Design the propeller that turns anticlockwise, seen from above, for a heavy-lift drone.
- Diameter 381 mm; pitch about 190 mm.
- Thrust in a hover about 20 N, at most 55 N. Drive torque 0.8 N·m steady, 1.4 N·m peak. Speed below 9,000 rpm.
- It sits on a 6 mm shaft, between a serrated motor seat 18 mm across and an M6 nut with a 14.2 mm flange, tightened to 3 N·m.
- The shaft's thread runs from 11 to 27 mm beyond the seat; the lock nut is 9 mm high.
- On upper motors the seat is under the hub, on lower motors above it, so both faces must serve.
- It must run in balance, outdoors.
- 2,000 a year.

Twisted blades at 2,000 a year call for injection moulding, and the pull at speed for a stiff, strong plastic: PA6 with 30% glass. There are three blades, up to 38 mm wide in plan, whose angle falls from 27° to 9° to hold the pitch.

A blade weighs about 16 g. At 9,000 rpm it pulls with about 1.2 kN, or 15 MPa over the 78 mm² near its root; thrust adds bending. So the root thickens to 5 mm and meets the hub in a 1.5 mm fillet.

The hub is 26 mm across and 14 mm thick, which puts the nut wholly on thread. Six cores from below keep its walls even, and leave a rib from the bore into each blade. Both faces stay flat for seat and nut. On the blade edges, 0.8 mm lands give the mould its parting. The hub's side is straight. Narrowing upward by 0.5° over its whole height, it would have an undercut of up to about 0.07 mm below the blades, where the mould's lower half draws down; narrowing downward, it would have nearly as much above them. Two tapers that meet halfway would put a ridge through the root fillets, and still miss the parting, which steps about 5 mm from one blade's trailing edge to the next one's leading edge. Without draft the side relies on shrinkage to come free, and has little of it: the steel cores hold the hub until it is ejected, so beside them only the 1.4 mm wall outside them shrinks away from the mould, by about 0.3%, or 0.004 mm. So the mould's walls are polished there in the line of draw. A 5.5 mm pin in the mould forms the bore, as the hub's middle would otherwise be a solid lump 13 mm across. The bore is drilled out to 6.1 mm after moulding, then the propeller is balanced.

CAD program (CadQuery, mm):

```python
"""Propeller CCW, about the hub's middle plane: the faces for seat and nut lie at z = -7 and z = 7."""

import math
import cadquery as cq

SIDES = (1, -1)
BLADES, HUB_D, HUB_H, HUB_BORE = 3, 26, 14, 6.1
HUB_CORES, CORE_D, CORE_PCD, CORE_DEPTH = 6, 5.2, 18, 12  # cored from below; a rib runs from the bore into each blade
BLADE_EDGE, BLADE_CAMBER, BLADE_ROOT_R = 0.8, 0.035, 1.5
BLADE = [  # radius, leading edge, trailing edge, pitch angle, height on the blade's axis, thickness
    (6, 8, -8.5, 14, 0.1, 5.8), (15, 10.5, -10.5, 19, 0.3, 5), (25, 14, -13, 24, 0.3, 4.5), (44, 19, -16, 27, 0.5, 4), (63, 21, -17, 25.5, 0.7, 3.5),
    (82, 21, -16, 21.5, 0.4, 3.1), (101, 20, -14.5, 18, 0, 2.7), (120, 18, -12.5, 15, -0.4, 2.4), (139, 16, -10.5, 12.5, -0.7, 2.1),
    (158, 13.5, -9, 11, -1, 1.8), (177, 11, -7.8, 10, -1.2, 1.6), (196, 8.5, -6.6, 9, -1.4, 1.4)]
PROP_D, TIP_SWEEP = 381, [(178.5, 13), (188.5, 4), (190, -9)]  # the tip is rounded off from the leading edge


def camber_point(station, s):
    """The point of a blade's mean line at s, from 0 at the leading to 1 at the trailing edge."""
    radius, lead, trail, angle, height, _ = station
    y = lead + s * (trail - lead)
    return cq.Vector(radius, y, height + y * math.tan(math.radians(angle)) + 4 * BLADE_CAMBER * (lead - trail) * s * (1 - s))


def aerofoil(station):
    """A cambered section, thickest a third back, with a narrow land on both edges for the mould's parting."""
    spots = [k * (k + 1) / 72 for k in range(9)]
    swell = [BLADE_EDGE / 2 + (station[5] - BLADE_EDGE) * 1.3 * math.sqrt(s) * (1 - s) for s in spots]
    back, face = ([camber_point(station, s) + cq.Vector(0, 0, side * t) for s, t in zip(spots, swell)] for side in SIDES)
    curves = [cq.Edge.makeSpline(points, parameters=list(range(9))) for points in (back, face)]
    return cq.Wire.assembleEdges(
        [curves[0], cq.Edge.makeLine(back[-1], face[-1]), curves[1], cq.Edge.makeLine(face[0], back[0])])


tip_waste = (
    cq.Workplane("XY")
    .moveTo(*TIP_SWEEP[0])
    .threePointArc(*TIP_SWEEP[1:])
    .lineTo(PROP_D, -HUB_D)
    .lineTo(PROP_D, HUB_D)
    .close()
    .extrude(HUB_H, both=True)
)
blade = cq.Workplane(obj=cq.Solid.makeLoft([aerofoil(station) for station in BLADE])).cut(tip_waste)

propeller = (
    cq.Workplane("XY", origin=(0, 0, -HUB_H / 2))
    .circle(HUB_D / 2)
    .extrude(HUB_H)  # straight: the parting steps between the blades' edges, and a taper would be an undercut in one half
    .edges(">Z")
    .fillet(0.8)
    .rotate((0, 0, 0), (0, 0, 1), 180 / BLADES)
)
for i in range(BLADES):
    propeller = propeller.union(blade.rotate((0, 0, 0), (0, 0, 1), i * 360 / BLADES))

# the long edges where the blades meet the hub
propeller = (
    propeller.edges()
    .filter(lambda e: HUB_H < e.Length() < 2 * HUB_D and e.Center().Length < HUB_D)
    .fillet(BLADE_ROOT_R)
)

bore = cq.Workplane("XY").circle(HUB_BORE / 2).extrude(HUB_H / 2, both=True)
core = cq.Solid.makeCone(CORE_D / 2, CORE_D / 2 - 0.2, CORE_DEPTH)
cores = (
    cq.Workplane("XY", origin=(0, 0, -HUB_H / 2))
    .polarArray(CORE_PCD / 2, 180 / HUB_CORES, 360, HUB_CORES)
    .eachpoint(lambda loc: core.moved(loc), useLocalCoordinates=True)
)

result = propeller.cut(bore).cut(cores)
```
